The upper half of a slide-in drone battery, which also has to stop wrong insertion and give the fingers a hold. Datum: middle of the pack's front edge at its underside, y aft, z up, mm.

- Tray of ABS: rim at z 10.7, outside 28.6 × 57, inside about 26.5 × 54.9; joined for good.
- Cell top at z 9.5; it may swell.
- The power socket sits in a slot in the tray's front wall, 5.5 wide at x −9.6, open upward. Its top is at z 7.2, and it must not rise.
- Bay ribs cross above the pack at z 12.0: outward from x −11 on one side, from x +7.5 on the other. Between them it is free to z 16.
- Behind the pack there is room to y 64 within x ±8.
- Pulled out by hand, up to 20 N.
- 50,000 a year.

The bay's ribs are uneven, and that makes a key possible. A fin 1 mm wide and 2.5 mm high runs along the lid at x −9. Put in correctly, it passes inside the rib that starts at −11. Tail first, it comes at +9 and meets the rib that starts at +7.5. Upside down, it holds the pack off the bay's floor.

The plate is 1.1 mm thick, which brings the pack to 11.8 mm, 0.2 mm under the ribs, or to 11.89 mm, 0.11 mm under them, if all the weld's melt stays in the joint; a chamfer on the front edge leads it in. The cell keeps 1.2 mm to swell, or 0.6 mm under the short tongues that locate the lid for welding. A longer tongue goes down the socket's slot and stops 0.05 mm above the socket, or 0.14 mm with that melt.

At the rear a tab 12 mm wide stands out 6 mm, with a 0.8 mm bar for grip. At 20 N it sees 20 / (12 × 1.1) = 1.5 MPa of tension. If the bar takes the whole pull, 0.95 mm above the plate's middle, bending adds 20 × 0.95 / (12 × 1.1² / 6) = 7.9 MPa. Together that is 9.4 MPa, against about 40 MPa at which ABS yields. ABS matches the tray for welding.

The weld is ultrasonic, and a flat underside would spread its energy over the whole rim and melt it unevenly. So an energy director, a triangular bead 0.3 mm high and 0.6 mm wide, runs along the middle of the tray's 1 mm rim, except at the corners and the socket's slot. Until it melts, the lid stands 0.3 mm high, and the short tongues still reach 0.3 mm into the tray. Spread over the rim, the melt is a film of at most 0.3 × 0.6 / 2 / 1 = 0.09 mm.

With straight sides the fin, the bar and the tongues would drag in the mould. Each tapers by 0.5° a side toward its free end. That takes 3.45 × tan 0.5° = 0.03 mm off each side of the longest tongue, and leaves the fin 0.96 mm wide at its top.

The part in build123d (millimetres):

```python
"""Battery lid. Origin: middle of the front edge at the lid's own underside, which is z 10.7 in the pack; y aft, z up."""

from build123d import *

PACK_L = 57
PACK_W = 28.6
PACK_H = 11.8
PACK_WALL = 1
PACK_CORNER = 1.5
PACK_TAB = 6
PACK_KEY_X = -9
PACK_KEY_H = 2.5
LID_T = 1.1
POWER_X = -9.6
POWER_Z = 5.5
POWER_H = 3.4
WAIST_W = 5.4
DRAFT = 0.0087  # 0.5 degrees a side
BEAD_W = 0.6
BEAD_H = 0.3


def rib(x, y, width, length, root, tip):
    """A block about x, y: width by length at its root, narrowing to its tip."""
    ends = [(width / 2 - g, length / 2 - g, z) for z, g in ((root, 0), (tip, abs(tip - root) * DRAFT))]
    return Solid.make_loft([Wire.make_polygon([(x - u, y - v, z), (x + u, y - v, z), (x + u, y + v, z), (x - u, y + v, z)]) for u, v, z in ends], ruled=True)


def bead(start, end):
    """A straight run of the energy director, on the plate's underside."""
    start, end = Vector(*start), Vector(*end)
    side = (end - start).normalized().cross(Vector(0, 0, 1)) * (BEAD_W / 2)
    return Solid.extrude(Face(Wire.make_polygon([start - side, start + side, start - Vector(0, 0, BEAD_H)])), end - start)


with BuildPart() as lid:
    with BuildSketch():
        with Locations((0, PACK_L / 2)):
            RectangleRounded(PACK_W, PACK_L, PACK_CORNER)
        with Locations((0, PACK_L)):
            RectangleRounded(12, 2 * PACK_TAB, 2)  # pull tab
    extrude(amount=LID_T)
    chamfer(lid.faces().sort_by(Axis.Z)[-1].edges().filter_by(Axis.X).sort_by(Axis.Y)[0], LID_T / 2)  # leads it under the bay's ribs
    add(rib(0, PACK_L + PACK_TAB - 0.8, 8, 1, LID_T, LID_T + 0.8))
    # a key, off centre: upside down or tail first, the pack stops at the mouth
    add(rib(PACK_KEY_X, PACK_L / 2, PACK_WALL, PACK_L - 3, LID_T, LID_T + PACK_KEY_H))
    # tongues that locate it for welding
    add([rib(0, y, 9, PACK_WALL, 0, -0.6) for y in (PACK_WALL + 0.55, PACK_L - PACK_WALL - 0.55)])
    add([rib(s * (PACK_W / 2 - PACK_WALL - 0.55), PACK_L / 2, PACK_WALL, PACK_L - 10, 0, -0.6) for s in (1, -1)])
    # holds the socket down
    add(rib(POWER_X, LID_T / 2 + 0.1, WAIST_W - 0.1, LID_T, 0, POWER_Z + POWER_H / 2 + 0.05 - (PACK_H - LID_T)))
    # the energy director, which melts into the tray's rim; it leaves out the corners and the socket's slot
    side, front, rear = (PACK_W - PACK_WALL) / 2, PACK_WALL / 2, PACK_L - PACK_WALL / 2
    corner = PACK_W / 2 - PACK_CORNER
    add([bead((s * side, PACK_CORNER), (s * side, PACK_L - PACK_CORNER)) for s in (1, -1)])
    add([bead((POWER_X + WAIST_W / 2 + 0.2, front), (corner, front)), bead((-corner, rear), (corner, rear))])

result = lid.part
```
